A fireplace bellows needs a spout that turns its blast into a jet and keeps the rest of the product away from the embers. It fits a wooden nose that measures 30.3 x 15.8 mm at its front face, the datum. Rearward the nose grows by 8° a side and by 3.5° above and below, and this straight taper ends 15 mm behind the face. An air passage of 99 mm² opens in that face, with its roof 0.5 mm below the middle. A covering starts 1 mm behind it, and one of the covering's nails, with a 1.4 mm shank, enters the middle of the top 8 mm behind it. Air arrives at 1.5 litre/s, at up to 2 kPa, and must leave at 20 m/s or more. Nothing that chars may be within 70 mm of the outlet, and the spout may project 100 mm. The maker cannot cast or mould; 30,000 are wanted a year.

Radiant heat calls for metal, and without casting the economical form is folded sheet. I use 0.5 mm DC01 steel with four flat sides, straight bends of 0.6 mm inside radius and a welded butt seam underneath, finished in stove paint.

The outlet is 8.5 x 6.5 mm inside, or 55 mm², which gives 1.5 litre/s / 55 mm² = 27 m/s. The sides continue the nose's own tapers, so one straight-sided shape serves as both socket and spout. It is 94 mm long: 15 mm on the wood and 79 mm ahead of it.

The socket leaves 0.2 mm round the wood for epoxy. A 1.3 mm hole in each side takes a 1.2 mm nail, so the joint does not rely on adhesive alone. A 7 mm hole in the top lets the covering's nail pass without having to pierce steel or line up closely.

CAD program (FreeCAD, mm):

```python
"""Nozzle. The nose's front face is at x = -38 with its middle at z = 14, and the outlet points to -x."""

from math import cos, radians, sin, tan

import FreeCAD as App
import Part
from FreeCAD import Vector

STEEL, BEND_R = 0.5, 0.6
TIP_X, TIP_W, TIP_H, NOZZLE_Z = -117, 9.5, 7.5, 14
SPREAD, RISE = 8, 3.5  # taper of each side, and of top and bottom
ROOT_X = -23
SEAM, TACK_HOLE = 0.1, 7  # welded butt seam below, and a wide hole that lets the covering's nail pass
PIN_X, PIN_Z, PIN_HOLE = -29, 17.5, 1.3  # a nail through each side holds it on the nose block
TACK_X = -30


def slope(angle):
    return tan(radians(angle))


def nozzle_y(x):
    return TIP_W / 2 + (x - TIP_X) * slope(SPREAD)


def nozzle_z(x, side=1, inset=0):
    return NOZZLE_Z + side * (TIP_H / 2 - inset + (x - TIP_X) * slope(RISE))


NOZZLE_ROWS = [(x, nozzle_y(x) - STEEL, nozzle_z(x, -1, STEEL), nozzle_z(x, 1, STEEL)) for x in (TIP_X, ROOT_X)]
PINS = [(Vector(PIN_X, side * nozzle_y(PIN_X), PIN_Z), Vector(-slope(SPREAD), side, 0)) for side in (1, -1)]
TACK_WAY = (Vector(TACK_X, 0, nozzle_z(TACK_X)), Vector(-slope(RISE), 0, 1))


def section(x, y, low, high, skin):
    """A rectangle with rounded corners, square to the x axis."""
    radius = BEND_R + skin
    side, bottom, top = y - BEND_R, low + BEND_R, high - BEND_R
    centres = [(side, top), (-side, top), (-side, bottom), (side, bottom)]
    bends = [
        [
            Vector(x, cy + radius * cos(radians(angle)), cz + radius * sin(radians(angle)))
            for angle in (90 * i, 90 * i + 45, 90 * i + 90)
        ]
        for i, (cy, cz) in enumerate(centres)
    ]
    edges = []
    for bend, following in zip(bends, bends[1:] + bends[:1]):
        edges.append(Part.Arc(*bend).toShape())
        edges.append(Part.makeLine(bend[2], following[0]))
    return Part.Wire(edges)


def mandrel(skin=0):
    """The inside of the nozzle, with a skin on it."""
    return Part.makeLoft([section(*row, skin) for row in NOZZLE_ROWS], True, False)


def drill(origin, normal, diameter):
    """A cylinder through the sheet, reaching 2 * STEEL to each side of origin."""
    axis = Vector(normal).normalize()
    return Part.makeCylinder(diameter / 2, 4 * STEEL, origin - axis * (2 * STEEL), axis)


nozzle = (
    mandrel(STEEL)
    .cut(mandrel())
    .cut(Part.makeBox(-TIP_X, SEAM, NOZZLE_Z, Vector(TIP_X, -SEAM / 2, 0)))
    .cut(drill(*TACK_WAY, TACK_HOLE))
)
for pin in PINS:
    nozzle = nozzle.cut(drill(*pin, PIN_HOLE))

result = nozzle
Part.show(result)
```
